Air that has passed a fine filter rises through a rectangular sheet metal duct, up to 500 Pa below room pressure, and each open end of the duct must be sealed against a level plate so that no unfiltered air gets in. Measured from the duct's centre, its walls are 1.5 mm thick round an inside of 204 x 250 mm and end 4.5 mm short of the plate; the lower plate has a round opening of 200 mm, the upper one of 188 mm, and 7.1 mm standoffs stand on the lower one at (±60, ±137). They carry two feet, 160 mm long, into which the duct's shorter walls turn outward at that end, with an outside bend radius of 3.5 mm and their undersides 4.5 mm above the plate. One seal at each end makes 600 a year.

A thin sheet edge has to sink into something soft, so the seal is foam 6.5 mm thick, squeezed to 4.5 mm. That 31% takes up errors in the duct's length and squareness.

I cut it on a steel-rule die as one frame, because a joint at a corner would be the first place to leak. The band is 16 mm wide, centred on the inside edge of the duct: 220 x 266 mm outside and 188 x 234 inside. The wall's edge then lands near the middle. Under the two feet the flat begins only beyond the bend, so there the outer 4.5 mm of the band takes the full squeeze. The duct has little room to sit off centre: 0.45 mm towards the standoffs, and less than 2 mm towards the lower opening.

The outside edge passes the standoffs by 0.45 mm, which limits the width. The tight spot is the lower opening: its edge comes within 2 mm of the wall at the middle of the long sides, and the band overhangs it there by 6 mm. The frame must be stuck down accurately.

The part in FreeCAD (millimetres):

```python
"""Duct gasket."""

import FreeCAD as App
import Part
from FreeCAD import Vector

DUCT_GASKET_W = 16
DUCT_GASKET_T = 6.5
DUCT_L = 204
DUCT_W = 250
DUCT_GASKET_OUTSIDE, DUCT_GASKET_INSIDE = ((DUCT_L + way * DUCT_GASKET_W, DUCT_W + way * DUCT_GASKET_W, r) for way, r in ((1, 6), (-1, 3)))


def rounded_block(length, width, radius):
    """Block centred on the origin in XY, with its upright edges rounded."""
    block = Part.makeBox(length, width, DUCT_GASKET_T, Vector(-length / 2, -width / 2, 0))
    upright = [e for e in block.Edges if e.BoundBox.ZLength > DUCT_GASKET_T / 2]
    return block.makeFillet(radius, upright)


piece = rounded_block(*DUCT_GASKET_OUTSIDE).cut(rounded_block(*DUCT_GASKET_INSIDE))

result = piece
Part.show(result)
```
